- Bar under the middle of a drawer's thin base, from front to back. It keeps the base from sagging out of its grooves.
- Datum: underside of the base, inner face of the drawer front.
- The front is 15 thick and reaches 44 below the datum. It must show nothing outside.
- The drawer back, 15 thick, stands on the 3 thick base, centred 397.5 behind the datum; the base has a hole of 4.5 there.
- Drawer sides end 410 behind the datum.
- In the lowest drawer, the datum lies 26 above the chest's floor.
- Load: 60 N of clothes on the base, of which the middle support takes five eighths, 37 N, spread along it.
- 6,000 a year; hidden and dry.

With 37 N spread over about 400 mm, the bar needs little strength, so an offcut will do. It is 15 mm MDF, the thickness of the rest of the drawer, routed to 64 x 410 mm. Sag is 5 x 0.0925 x 400⁴ / (384 x 2,500 x 18,000) = 0.7 mm. It hangs 15 mm below the base and leaves 11 mm above the chest's floor.

At the front no screw may show. Two 8 mm dowels, 32 mm apart, enter the bar's end, in holes 21 mm deep at mid-thickness. They carry the load and stop the bar from turning.

At the rear a single 4 x 40 screw comes from below, countersunk so that nothing hangs down. It passes through bar and base and goes 22 mm into the drawer back, which clamps all three together.

The model, in FreeCAD:

```python
"""Stiffener. The origin is the middle of the bar, 205 behind the datum and 7.5 below it; y points to the rear, z up."""

import FreeCAD as App
import Part
from FreeCAD import Vector

THIN = 15
DOWEL_D, DOWEL_L, DOWEL_IN = 8, 30, 10
LONG_SCREW_D, LONG_SCREW_CLEAR = 4, 4.5
TIP_ROOM = 1  # beyond the dowels' ends
BOX_D, BOX_SIDE_L = 390, 410
STIFFENER_W = 64
STIFFENER_DOWELS = 32
HANDS = -1, 1

STIFFENER_FRONT = Vector(0, -BOX_SIDE_L / 2, 0)
STIFFENER_SCREW = Vector(0, BOX_D + THIN / 2 - BOX_SIDE_L / 2, -THIN / 2)

stiffener = Part.makeBox(
    STIFFENER_W, BOX_SIDE_L, THIN, Vector(-STIFFENER_W / 2, -BOX_SIDE_L / 2, -THIN / 2)
)
holes = [
    Part.makeCylinder(
        DOWEL_D / 2,
        DOWEL_L - DOWEL_IN + TIP_ROOM,
        STIFFENER_FRONT + Vector(s * STIFFENER_DOWELS / 2, 0, 0),
        Vector(0, 1, 0),
    )
    for s in HANDS
]
holes.append(Part.makeCylinder(LONG_SCREW_CLEAR / 2, THIN, STIFFENER_SCREW))
holes.append(Part.makeCone(LONG_SCREW_D, 0, LONG_SCREW_D, STIFFENER_SCREW))  # 90 degree countersink
for hole in holes:
    stiffener = stiffener.cut(hole)

result = stiffener.removeSplitter()
Part.show(result)
```
